Yearly need: 2,000 rings that grip a 20 mm stainless tube, of hardness up to 200 HV, when a nut is tightened. Pressure pulls on the tube with 6.3 kN, and it mustn't let go at 18.8 kN.

The nut's thrust face is a hollow cone, 15° from square. Take as datum the plane where it would meet the 20 mm tube. The face sits in a pocket of 24.75 diameter with a small corner radius. The sealing ferrule's heel is 3.1 mm ahead of the datum. It has a recess 22.0 mm wide at the heel, narrowing at 30° a side to a 20.15 mm bore, 1.6 mm deep.

From finger-tight the nut advances 1.6 mm and the sealing ferrule only 0.5 to 0.7, so this ring must take up the rest by moving into the tube. The tube is pushed through from the nut's side while the ring is loose. The sample doesn't reach it, but wash water can. Heat treatment is bought in, and special processes are too dear.

To dig in, the ring must be much harder than the tube. I turn it from 17-4PH bar and age it to 44 HRC, about twice the tube's hardness. That takes a plain furnace, and the ring needs no grinding afterwards.

The nose is 25° a side, slimmer than the recess, so its tip is caught and driven inward. Only the first 0.5 mm of bore, at 20.15, is there to bite. Behind it the bore tapers open to 21.2 near the heel and leaves a shank 0.64 mm thick at the flange, which hinges and lets the nose swing down. Tumbling would dull the edge, so I leave it out.

The tube enters through a 20.5 bore with a chamfer. The flange is 24.5, or 0.125 a side in the pocket, to keep the ring centred for the tube. Its 0.3 chamfer clears the pocket's corner, and the heel's 15° cone matches the nut, which sets the ring square. The flange is too short to do that.

The grip at 18.8 kN must be proved by a pull-out test.

The part in build123d (millimetres):

```python
"""Small back ferrule."""

from math import radians, tan
from types import SimpleNamespace
from build123d import *

SMALL = SimpleNamespace(
    tube=20,  # the socket takes 20 mm metric tube
    thread=1.125 * 25.4,  # 1 1/8-20 UN-2A and 2B
    flats=32, corners=36.5, nut_len=20.5, collar=31.5, collar_len=2.5, edge=0.5,
    wall=3, thread_len=10, pocket=24.75,  # inside the nut; the pocket keeps both loose ferrules in line for the tube
    rim=24.3, land=0.6,  # outside diameter of the front (sealing) ferrule, and the wall at its tip; not used here
    front_len=8.5, recess=1.6, recess_angle=30,  # front ferrule; its slim recess wedges the hard back nose into the tube
    back_len=4.2, flange=24.5, flange_len=1.9, shank=22, back_land=0.3, nose_angle=25,  # back ferrule
)
DRIVE_ANGLE = 15  # the shoulder pushes the back ferrule forward and inward
FLANGE_EDGE = 0.3  # leads a back ferrule into its nut's pocket, and clears the radius in that corner
FERRULE_PLAY = 0.15  # bore over the tube, as turned
HINGE_D, HINGE_AT, BITE_LEN = 21.2, 1, 0.5  # groove in the small back ferrule, and the short bore ahead of it that bites
REAR_BORE, REAR_EDGE = 20.5, 0.25  # where the tube enters that ferrule


def rise(d0, d1, angle):
    """Height of a cone between two diameters; the angle is taken from the end face."""
    return (d1 - d0) / 2 * tan(radians(angle))


def run(d0, d1, angle):
    """Length of a cone between two diameters; the angle is taken from the axis."""
    return rise(d0, d1, 90 - angle)


def bore(end):
    """Of both ferrules, as turned."""
    return end.tube + FERRULE_PLAY


def drive(end, d, z=0):
    """A point of the cone on which a nut pushes its back ferrule."""
    return d, z + rise(end.tube, d, DRIVE_ANGLE)


def back_outside(end):
    nose, heel = bore(end) + 2 * end.back_land, drive(end, end.flange - 2 * FLANGE_EDGE)
    flange = [(end.shank, end.flange_len + rise(end.shank, end.flange, DRIVE_ANGLE)), (end.flange, end.flange_len),
              (end.flange, heel[1] + FLANGE_EDGE), heel]
    return [(nose, end.back_len), (end.shank, end.back_len - run(nose, end.shank, end.nose_angle)), *flange]


HINGE_BORE = [(bore(SMALL), SMALL.back_len), (bore(SMALL), SMALL.back_len - BITE_LEN), (HINGE_D, HINGE_AT),
              (REAR_BORE, HINGE_AT - rise(REAR_BORE, HINGE_D, 45)), (REAR_BORE, drive(SMALL, REAR_BORE + 2 * REAR_EDGE)[1] + REAR_EDGE),
              drive(SMALL, REAR_BORE + 2 * REAR_EDGE)]


def half_section(outline):
    with BuildSketch(Plane.XZ) as half:
        Polygon(*[(d / 2, z) for d, z in outline], align=None)
    return half.sketch


outside = back_outside(SMALL)
inside = HINGE_BORE

with BuildPart() as part:
    revolve(half_section(outside + inside[::-1]), Axis.Z)

result = part.part
```
